One upper edge of the rover's head shell can be lifted with a fingernail, and children will find it. Design a small keeper for that spot.

The shell is 0.8 mm ABS. It lies on top of a 3 mm ABS side cover and ends flush with the cover's outer face. An M2 screw already passes through the cover there; its axis is 6.8 mm below the shell's outer surface. In line with the screw the shell's edge has a notch, 10 mm wide and 5.6 mm deep. In it a tab 8 mm wide folds down behind the cover to the same screw; the tab's bend begins 4.6 mm in from the cover's outer face. The screw is long enough for 1 mm more under its head. Outside the cover there is free air, but keep the piece within 15 mm in height and 12 mm in width, since it sits in plain view.

Assume 5 N of lift at the shell, 10 mm in from the edge. Indoor use. Five a year, one per rover.

An L-shaped clip under the existing screw needs no new hole. I cut it from 0.8 mm stainless 304 and fold it once. It needs no paint, and adds less than 1 mm under the screw's head.

One leg lies on the cover's outer face: 13 mm high overall and 8 mm wide, with a 2.4 mm hole 7.6 mm from the outside of the fold. Less the sheet's 0.8 mm, that puts the lip's underside 6.8 mm from the screw, right on the shell.

The lip reaches 10.2 mm in from the cover's outer face. It bridges the notch and lies on the shell for the last 5.6 mm, far enough in that a fingernail at the edge cannot get behind it. With 5 N at 10 mm it bends with 50 / 0.85 mm³ = 59 MPa. The steel yields above 200, so the lip springs back. The inside radius of the fold equals the sheet's thickness, which 304 takes without cracking. It falls within the notch, so the shell's square corner does not hold the clip off.

The clip's four free corners stand 0.8 mm proud where children's fingers come, and square ones in steel sheet would scratch. So they are rounded to 2 mm, and all the clip's edges are deburred. The lip keeps its full 8 mm of width at the fold, where it bends most.

The part in FreeCAD (millimetres):

```python
"""Wrap clip."""

import math
import FreeCAD as App
import Part
from FreeCAD import Vector

CLEARANCE = {2: 2.4, 3: 3.4, 4: 4.5, 5: 5.5}


def folded_edge(inside_r, t, high):
    """Section of a flange that folds up by 90 degrees; its outer face stands on x = 0 and the sheet lies toward -x."""
    out = inside_r + t
    k = math.sqrt(0.5)
    outer_bend = Part.Arc(Vector(-out, 0, 0), Vector(-out + out * k, 0, out - out * k), Vector(0, 0, out)).toShape()
    flange = Part.makePolygon([Vector(0, 0, out), Vector(0, 0, high), Vector(-t, 0, high), Vector(-t, 0, out)])
    inner_bend = Part.Arc(Vector(-t, 0, out), Vector(-out + inside_r * k, 0, out - inside_r * k), Vector(-out, 0, t)).toShape()
    end = Part.makeLine(Vector(-out, 0, t), Vector(-out, 0, 0))
    return Part.Face(Part.Wire([outer_bend] + flange.Edges + [inner_bend, end]))


COVER_T = 0.8
TAB_W = 8
TAB_SCREW = 6
WRAP_T = COVER_T
CLIP_T, CLIP_BEND, CLIP_TOP, CLIP_L, CLIP_CORNER = 0.8, 0.8, 11, 13, 2


def make_wrap_clip():
    """Holds the shell's edge down on the side cover. x points up, with the lip's upper face at x = 0; the leg's outer face is z = 0, and the lip reaches in over the shell along z."""
    leg = Part.makeBox(CLIP_L - CLIP_BEND - CLIP_T, TAB_W, CLIP_T, Vector(-CLIP_L, -TAB_W / 2, 0))
    section = folded_edge(CLIP_BEND, CLIP_T, CLIP_TOP).translated(Vector(0, -TAB_W / 2, 0))
    lip = section.extrude(Vector(0, TAB_W, 0))
    clip = leg.fuse(lip).removeSplitter()

    # Children's fingers come to the free corners of leg and lip; all edges are deburred too
    free_corners = []
    for e in clip.Edges:
        c = e.CenterOfMass
        at_side = abs(abs(c.y) - TAB_W / 2) < 1e-4
        at_end = abs(c.x + CLIP_L) < 1e-4 or abs(c.z - CLIP_TOP) < 1e-4
        if at_side and at_end:
            free_corners.append(e)
    clip = clip.makeFillet(CLIP_CORNER, free_corners)

    hole = Part.makeCylinder(CLEARANCE[2] / 2, CLIP_T + 2, Vector(-CLIP_T - WRAP_T - TAB_SCREW, 0, -1))
    return clip.cut(hole)


result = make_wrap_clip()
Part.show(result)
```
